- Lets a key-driven bar block a latch spindle, but only when the latch is shut.
- Datum: spindle axis; levels below the pan's front face. The bar comes in from below the axis, radially.
- Spindle: M10 thread with flats 7 mm apart, parallel to the bar's travel when shut. A shoulder at 21 mm and a thin nut clamp the part.
- Its top also runs on a bearing face, 14.4 mm across, at 21 mm, under up to 94 N.
- Bar: 12 mm wide, 3 mm thick, between 20 and 23.6 mm deep. Its nose stands 13.5 mm from the axis when locked, 23.5 mm when drawn back.
- A bracket's flat face stands 23 mm from the axis.
- Twist to resist: 8 N m.
- Behind the door, damp.
- 50,000 a year.

This is a flat plate with one notch, pierced and blanked in a single stroke so that notch and flats stay in line. It is then tumbled and zinc plated.

Its radius is 22 mm, which clears the bracket by 1 mm and the drawn-back bar by 1.5 mm. At any other angle the rim stands in the bar's way, so the key cannot lock an open latch.

The notch is 14 mm wide for the 12 mm bar, and its floor is 12 mm from the axis. The bar enters by 8.5 mm and stops 1.5 mm short of the floor. Corners of R2 lead it in.

The plate is 4 mm thick. The bar sits slightly higher, yet overlaps the disc's edge by about 2 mm or more wherever it rides in its play.

A twist of 8 N m presses on flats only 7 mm long, with over 1.1 kN on each, so I use S355.

CAD program (CadQuery, mm):

```python
"""Locking disc, about the spindle's axis, with the bar coming from -Y.

Z = 0 is its underside, 25 mm below the pan's front face; +Z points to that face.
"""

import cadquery as cq

THREAD_D = 10  # M10 x 1.5, 6e before plating
THREAD_FLATS = 7  # key the disc, which a thin nut clamps
PUNCH_PLAY = 0.2  # of a punched hole on the flats that drive it
CAM_THROW = 10  # the stroke of the bar
DISC_R = 22
DISC_T = 4
NOTCH_W = 14
SLIDE_CLEAR = 1.5  # of the disc, when drawn back
SLIDE_NOSE = -DISC_R - SLIDE_CLEAR + CAM_THROW


def double_d(d, flats):
    """A circle with two flats that face x."""
    return cq.Sketch().circle(d / 2).rect(flats, 2 * d, mode="i")


notch = (
    cq.Workplane("XY")
    .moveTo(0, SLIDE_NOSE + SLIDE_CLEAR - DISC_R / 2)
    .rect(NOTCH_W, DISC_R)
    .extrude(DISC_T)
)
bore = (
    cq.Workplane("XY")
    .placeSketch(double_d(THREAD_D + PUNCH_PLAY, THREAD_FLATS + PUNCH_PLAY))
    .extrude(DISC_T)
)

disc = (
    cq.Workplane("XY")
    .circle(DISC_R)
    .extrude(DISC_T)
    .cut(notch)
    .edges("|Z")
    .filter(lambda e: e.Center().y < -1)
    .fillet(DISC_T / 2)
    .cut(bore)
)

result = disc
```
